A motor's front bearing sits in an aluminium hub that grows away from it when warm, so its outer ring must be held endwise and kept from turning.
- Bearing: 72 mm outside; its outer ring reaches in to about 58 mm diameter. Take its rear face as zero.
- The hub's face lies 0.2 mm in front of that and has four M4 threads on an 85 mm circle.
- The shaft behind the bearing is 37 mm and turns at up to 3,000 rpm.
- The coil ends begin 10.7 mm behind the bearing, and screw heads must clear them.
- Thrust: 380 N rearward.
- About 100 °C, no access after assembly.
- Quantity: 6,000 a year.

A flat ring does all of this, so I stamp it from 2 mm S355, then tumble and zinc plate it. One stroke pierces and blanks it.

The 64 mm hole lets the ring overlap the bearing's outer ring by 4 mm all round and keeps it well clear of the bearing's seal and the shaft. The outside is 98 mm, which leaves 4.25 mm of metal beyond the 4.5 mm screw holes.

Because the bearing stands 0.2 mm proud of the hub, the screws pull the plate onto the bearing first. Their force clamps the outer ring, which stops it from creeping in the warm seat. The thrust adds only 380/4 = 95 N to each screw. Plate and 4 mm screw heads together take 6 mm, so 4.7 mm remains to the coils.

The model, in OpenSCAD:

```openscad
// Bearing keeper.

$fn = 192;

KEEPER_PCD = 85;
KEEPER_OD = 98;
KEEPER_ID = 64;
KEEPER_T = 2;
M4_CLEAR_D = 4.5;

eps = 0.01;

module tube(outside, bore, length) {
    difference() {
        cylinder(d = outside, h = length);
        translate([0, 0, -eps])
            cylinder(d = bore, h = length + 2 * eps);
    }
}

module bearing_keeper() {
    difference() {
        tube(KEEPER_OD, KEEPER_ID, KEEPER_T);
        for (k = [0:3])
            rotate([0, 0, 45 + 90 * k])
                translate([KEEPER_PCD / 2, 0, -eps])
                    cylinder(d = M4_CLEAR_D, h = KEEPER_T + 2 * eps);
    }
}

bearing_keeper();
```
